- Arm that swings a robot's door leaf through 95°. One a leaf, 600 a year.
- Datum: axis of the door shaft; heights from the deck's upper face.
- Shaft: 8 mm seat from 1 to 8 mm high, with a 10 mm shoulder above. A 3 × 16 mm spring pin crosses it at 5 mm.
- Leaf pivot: 118 mm from the axis, a 6 mm shoulder screw with an M5 × 6 thread, standing on the arm at 8 mm.
- Lock: a 6 mm bolt drops from above, 62 mm from the axis.
- A rubber stop meets the arm's edge 48 mm out, 9 mm from its centre line.
- Inductive sensors with 2 mm range look down from 9 mm high, 31 mm out.
- Loads: 3 N m from the shaft; 100 N downward at the leaf pivot, when someone pulls down at the leaf's free edge; 160 N on the bolt when the locked leaf is pulled.

Inductive sensors have to see the arm, and steel gives them their full range. A flat laser-cut bar of 6 mm S235 does this, zinc plated against rust.

It lies from 2 to 8 mm over the deck: clear of the deck below, flush with the shaft's shoulder above, and 1 mm under the sensors. Six millimetres also takes the whole M5 thread of the leaf's screw.

The bar is 18 mm wide with round ends, so its edge meets the stop. The weakest section is at the shaft, where the 8 mm seat leaves 10 mm of width and the 3 mm pin hole cuts the middle. The downward load gives 100 × 118 = 11,800 N mm there. Over a section modulus of 52.5 mm³ that is 225 MPa, just under the 235 MPa yield stress, so this case has to be tested.

The lock hole is 7 mm, 1 mm larger than the bolt, so that the bolt still drops when the rubber stop has settled a little.

The model, in OpenSCAD:

```openscad
/* Drive link. The shaft's axis is the z axis, and z = 0 is the arm's underside, 2 mm over the deck. */

$fn = 96;

FAR = 400;
DRIVE_LINK_LENGTH = 118;
LINK_Z = [2, 8];
LINK_W = 18;
LINK_SEAT = 8;
CROSS_PIN = [3, 16];  // spring pin ISO 8752
LOCK_R = 62;
BOLT_D = 6;

LINK_T = LINK_Z[1] - LINK_Z[0];

// It slides on to its seat, and is turned into line for the cross pin; eyes are [diameter, radius].
module door_link(length, seat, eyes) {
    difference() {
        linear_extrude(LINK_T)
            hull()
                for (x = [0, length])
                    translate([x, 0])
                        circle(d = LINK_W);

        cylinder(d = seat, h = FAR, center = true);

        for (eye = eyes)
            translate([eye[1], 0, 0])
                cylinder(d = eye[0], h = FAR, center = true);

        translate([0, 0, LINK_T / 2])
            rotate([90, 0, 0])
                cylinder(d = CROSS_PIN[0], h = FAR, center = true);
    }
}

door_link(DRIVE_LINK_LENGTH, LINK_SEAT, [[5, DRIVE_LINK_LENGTH], [BOLT_D + 1, LOCK_R]]);
```
